- Keeps fingers off 230 V terminals in an open fire alarm panel; 4,000 a year.
- Datum: inner face of the cabinet's back, midway between two M3 studs at x ±51; x right, y up, z out.
- Terminal block at (10, 0): 30 × 24 mm, up to z 24. Mains cable arrives from above.
- Fuse carrier at (20, 0): 8 × 22 mm, up to z 32.4; must pull out with the cover on.
- Earth stud at (−29, 6), up to z 11.
- Power supply, 82 mm wide, centred on x 0: live terminals and screws on a step from y −27.5 to −41.5, top at z 24. Below that its body rises to z 36.
- Two 28 V leads leave to the left at y −20 and −23, z 14.
- Cable entries begin at y 23.
- The wiring is in place before the cover goes on.

Next to live terminals I want an insulator that won't carry a flame, so the cover is moulded in ABS V0 with 2 mm walls and 3° of draft.

It is a hood 90 mm wide and 28 mm high, running from y 18 to −40.5. Its roof clears the supply's step by 2 mm. The lower end is open: the supply's taller body stands 2.5 mm from the roof's edge and all but closes it, so the hood needs no wall there.

The mains slots and the notch for the 28 V leads open to the rim, so the hood drops over finished wiring and the mould's core forms them. The mains cable gets three slots, 5 × 14 mm, at x 0, 10 and 20, one for each core. The terminal block's 230 V wire entries lie only 6 mm inside, and through a single notch 30 mm wide a fingertip gets to them between the cores. The notch for the 28 V leads is 9 × 19 mm; the two leads take up only 5 mm. If it is 13 mm wide, a 12 mm test finger slips in under the leads and reaches the wire entries of the supply's 230 V terminals, some 50 and 60 mm inside. Slots and notch still have to be tried with a test finger, with the cables in place.

A 10 × 24 mm window leaves 1 mm round the fuse carrier, which stands 4.4 mm proud for gripping. Two ears take the studs.

CAD program (FreeCAD, mm):

```python
"""Mains cover. A hood over the mains block, its leads and the supply's screws, open at its lower end; its rim is z = 0."""

import math

import FreeCAD as App
import Part
from FreeCAD import Vector

M3_CLEAR = 3.4
PSU = (82, 99, 30)
PSU_AT = (102, 15)
PSU_STEP = 14
BLOCK_AT = (112, 92)
BLOCK_PITCH = 10
COVER_AT, COVER_W, COVER_H, COVER_T, COVER_DRAFT = (PSU_AT[0], BLOCK_AT[1]), 90, 28, 2, 3  # over the mains parts
COVER_TOP, COVER_LOW = 18, PSU_AT[1] + PSU[1] / 2 - PSU_STEP + 1 - COVER_AT[1]  # it reaches over the supply's screws
COVER_EAR, COVER_BLOCK, COVER_WINDOW = 12, BLOCK_AT[0] - COVER_AT[0], (10, 24)  # the fuse carrier stands through it
COVER_HOLES = [(side * (COVER_W + COVER_EAR) / 2, 0) for side in (-1, 1)]
COVER_ENTRY, COVER_EXIT, COVER_EXIT_Y = (5, 14), (9, 19), -21  # a slot for each mains core, a notch for the 28 V leads


def cover_block(inset=0.0, low=COVER_LOW):
    """The outside of the mains cover or, inset by a wall, its room."""
    x, top, height = COVER_W / 2 - inset, COVER_TOP - inset, COVER_H - inset
    draft = height * math.tan(math.radians(COVER_DRAFT))
    # a wedge narrows along its y, so it is stood up to narrow along z
    block = Part.makeWedge(
        -x, 0, -top, -top + draft, -x + draft,
        x, height, -low, -low - draft, x - draft,
    ).rotated(Vector(0, 0, 0), Vector(1, 0, 0), 90)
    # all but the edges of the rim and of the lower end
    edges = [e for e in block.Edges if e.CenterOfMass.z > 1 and e.CenterOfMass.y > low + COVER_T]
    return block.makeFillet(1.5 * COVER_T - inset, edges)


def cover_notch(width, height):
    """A notch that rises from the rim, narrows with the draft and runs from y = 0 to -y."""
    top = width / 2 - height * math.tan(math.radians(COVER_DRAFT))
    outline = Part.makePolygon([
        Vector(-width / 2, 0, 0),
        Vector(width / 2, 0, 0),
        Vector(top, 0, height),
        Vector(-top, 0, height),
        Vector(-width / 2, 0, 0),
    ])
    notch = Part.Face(outline).extrude(Vector(0, -2 * COVER_T, 0))
    edges = [e for e in notch.Edges if e.BoundBox.ZMin > 1 and e.BoundBox.YLength > 1]
    return notch.makeFillet(COVER_T / 2, edges)


x, r = (COVER_W + COVER_EAR) / 2, COVER_EAR / 2
slot = Part.Wire([
    Part.LineSegment(Vector(-x, -r, 0), Vector(x, -r, 0)).toShape(),
    Part.Arc(Vector(x, -r, 0), Vector(x + r, 0, 0), Vector(x, r, 0)).toShape(),
    Part.LineSegment(Vector(x, r, 0), Vector(-x, r, 0)).toShape(),
    Part.Arc(Vector(-x, r, 0), Vector(-x - r, 0, 0), Vector(-x, -r, 0)).toShape(),
])
cover = Part.Face(slot).extrude(Vector(0, 0, COVER_T))
for hole_x, hole_y in COVER_HOLES:
    cover = cover.cut(Part.makeCylinder(M3_CLEAR / 2, COVER_T, Vector(hole_x, hole_y, 0)))
cover = cover.fuse(cover_block()).cut(cover_block(COVER_T, COVER_LOW - COVER_H))

for at, turn, size in (*[(Vector(COVER_BLOCK + i * BLOCK_PITCH, COVER_TOP, 0), 0, COVER_ENTRY) for i in (-1, 0, 1)],
                       (Vector(-COVER_W / 2, COVER_EXIT_Y, 0), 90, COVER_EXIT)):
    notch = cover_notch(*size)
    notch.Placement = App.Placement(at, App.Rotation(Vector(0, 0, 1), turn))
    cover = cover.cut(notch)

window = Part.makeBox(
    *COVER_WINDOW,
    COVER_T,
    Vector(COVER_BLOCK + BLOCK_PITCH - COVER_WINDOW[0] / 2, -COVER_WINDOW[1] / 2, COVER_H - COVER_T),
)
window = window.makeFillet(1, [e for e in window.Edges if e.BoundBox.ZLength > 1])

result = cover.cut(window).removeSplitter()
Part.show(result)
```
